This shaft carries one propeller of a toy quadcopter. Heights are from the underside of the gear that drives it.

- Gear: acetal hub 3.3 mm high, bore 2.04 mm, fitted from the top end. It must neither slip nor slide off downward.
- Two bronze bushes, 2.0 mm bore and 2 mm long, at 3.7 to 5.7 and 18.3 to 20.3 mm.
- A plastic collar, 1.6 mm high, must stop at 20.3 mm.
- Propeller hub: foot at 22.2 mm, room for the shaft up to 32.9. A 1.2 mm cross screw at 30.5 holds it, and must find its hole without searching.
- The bores of collar and propeller will be shaped to suit the shaft's end.
- 6 mN m at peak, 6,500 rpm, 0.6 N of lift; a knock puts 8 N sideways at 35.7 mm.
- Damp grass. 200,000 a year.

Running in bronze and standing in damp grass calls for a stainless steel that hardens, so I use 420. At 200,000 a year it is headed from wire, then knurled, drilled, hardened and ground to 1.97 mm, which gives 0.03 mm of play in the bushes.

A head of 3.2 mm keeps the gear from sliding off, and a knurled seat of 2.1 mm, 3 mm long, drives it.

From 20.3 mm up, two flats leave 1.4 mm. They do three jobs: the shoulders where they end stop the collar, they turn the propeller, and they line its hub up with the 1.3 mm cross hole. The hub seats on the tip at 32.9 mm, which sets the hole's height.

A knock gives 8 × 15.4 = 123 N mm at the flats' lower end; over 0.53 mm³ that is about 230 MPa. The cross hole is the weaker place: it takes 1.3 mm of the flats' width of 1.39 and leaves 0.11 mm³. At worst the knock gives 8 × 5.2 = 42 N mm there, which is about 380 MPa. Hardened 420 yields above 1,000 MPa and carries both easily. The tip is tapered to enter bores.

The model, in build123d:

```python
"""Rotor shaft. Headed from wire and knurled for the gear; hardened and ground where it runs. Two flats turn collar and propeller, and line up the cross hole.

The shaft is drawn with z = 0 at the gear's underside. MOTOR_Z, TUBE_TOP, CARRIER_Z, SHAFT_Z, COLLAR_Z and HUB_Z count from a level 4 mm higher."""

from build123d import *

MOTOR_Z = 0.7
GEAR_HUB_L = 3.3
SHAFT_D, SHAFT_L, SHAFT_HEAD_D, SHAFT_HEAD_H = 1.97, 32.9, 3.2, 0.6
GEAR_SEAT_D = 2.1
GEAR_SEAT_L = 3
SHAFT_FLATS = 1.4
BUSH_PROUD = 0.3
TUBE_TOP = 16
SLEEVE_FLOOR = 1
CARRIER_Z, END_FLOAT = MOTOR_Z - SLEEVE_FLOOR, 0.4
SHAFT_Z = CARRIER_Z - END_FLOAT - GEAR_HUB_L
COLLAR_Z = TUBE_TOP + BUSH_PROUD  # the shaft's flats end here, in the shoulders on which the collar stops
HUB_Z = 18.2
CROSS_HOLE = 1.3
CROSS_Z = 8.3
ON_BASE = (Align.CENTER, Align.CENTER, Align.MIN)


def shaft_profile(stock=0.0):
    r, seat, head = SHAFT_D / 2 + stock, GEAR_SEAT_D / 2, SHAFT_HEAD_D / 2
    return [(0, -SHAFT_HEAD_H), (head - 0.2, -SHAFT_HEAD_H), (head, 0.2 - SHAFT_HEAD_H), (head, 0), (seat, 0), (seat, GEAR_SEAT_L), (r, GEAR_HUB_L),
            (r, SHAFT_L - 0.8), (SHAFT_FLATS / 2 - 0.2, SHAFT_L), (0, SHAFT_L)]


with BuildPart() as shaft:
    with BuildSketch(Plane.XZ):
        Polygon(*shaft_profile(), align=None)
    revolve()
    with Locations(*[(0, s * (SHAFT_FLATS + SHAFT_D) / 2, COLLAR_Z - SHAFT_Z) for s in (1, -1)]):
        Box(SHAFT_D, SHAFT_D, SHAFT_L, align=ON_BASE, mode=Mode.SUBTRACT)
    with Locations((0, 0, HUB_Z + CROSS_Z - SHAFT_Z)):
        Cylinder(CROSS_HOLE / 2, 2 * SHAFT_D, rotation=(90, 0, 0), mode=Mode.SUBTRACT)

result = shaft.part
```
